Two rows of loose 1.5 mm balls run along the sides of a gripper finger's foot, and this part keeps them from rolling out at the inner end. With the ball line as datum, the rows lie 2.25 mm either side of the middle, half in the foot, 4 mm wide, and half in tracks cut into fixed walls 5 mm apart; the foot's end face reaches 1.95 mm ahead, has an M1.4 thread 0.6 mm ahead, and carries a ledge 0.4 mm proud whose top is 0.75 mm behind. An equal finger faces it, and when closed the two end faces are 1.4 mm apart, so each side has 0.7 mm for everything, screw head included. The balls only nudge it, in clean air with grease, and 20,000 are required each year.

Hardly any force acts, but the space is tight, so this is a flat plate: 304 strip 0.5 mm thick, pierced and blanked, then countersunk.

The plate is 3.8 mm wide, inside the foot's sides. On the ball line, two round lobes 1.0 mm high bring it to 5.5 mm across. They reach 0.25 mm past the fixed walls into the tracks and cover the middle of each row's last ball, yet pass along the track without touching.

The straight lower edge stands 0.02 mm off the ledge, so the plate cannot turn as its single screw is tightened and swing a lobe into the track.

A pan head would not fit in 0.7 mm. The 1.6 mm hole is therefore countersunk to 2.3 mm for a small-headed M1.4 screw, which ends only 0.03 mm proud. Two facing heads then stay 0.34 mm apart.

The part in OpenSCAD (millimetres):

```openscad
// Inner stopper.

$fn = 96;

BODY_LEN = 22.0;
SADDLE_DEPTH = 4.2;
FLOOR_T = 1.6;
CHANNEL_Z = SADDLE_DEPTH + FLOOR_T;
BALL_Y = 2.25;
BALL_Z = 29.15;
FOOT_GAP = 0.2;
FOOT_H = 3.1;
FOOT_Z = BODY_LEN + CHANNEL_Z + FOOT_GAP;
STOPPER_T = 0.5;
STOPPER_W = 3.8;
STOPPER_R = 0.3;
LOBE_D = 1.0;
LOBE_ROOT_R = 0.1;
STOPPER_HOLE_Z = 1.75;
LEDGE = 0.4;
LEDGE_PLAY = 0.02;
INNER_HOLE = 1.6;
INNER_SINK = 2.3;
eps = 0.01;

// Its lobes reach into the guide's tracks; the origin is the screw hole.
module stopper_outline() {
    bottom = LEDGE + LEDGE_PLAY - STOPPER_HOLE_Z;
    top = FOOT_H - STOPPER_HOLE_Z;

    // Round the inner corners at the lobes' roots
    offset(r = -LOBE_ROOT_R) offset(delta = LOBE_ROOT_R) {
        hull()
            for (side = [-1, 1]) {
                translate([side * (STOPPER_W / 2 - STOPPER_R), top - STOPPER_R])
                    circle(r = STOPPER_R);
                translate([side * (STOPPER_W / 2 - LOBE_ROOT_R), bottom + LOBE_ROOT_R])
                    circle(r = LOBE_ROOT_R);
            }
        hull()
            for (side = [-1, 1])
                translate([side * BALL_Y, BALL_Z - FOOT_Z - STOPPER_HOLE_Z])
                    circle(d = LOBE_D);
    }
}

// Screw hole with a 90 degree countersink from the top
module screw_hole() {
    sink_depth = (INNER_SINK - INNER_HOLE) / 2;

    translate([0, 0, -eps])
        cylinder(d = INNER_HOLE, h = STOPPER_T + 2 * eps);
    translate([0, 0, STOPPER_T - sink_depth])
        cylinder(r1 = INNER_HOLE / 2, r2 = INNER_SINK / 2 + eps, h = sink_depth + eps);
}

difference() {
    linear_extrude(STOPPER_T) stopper_outline();
    screw_hole();
}
```
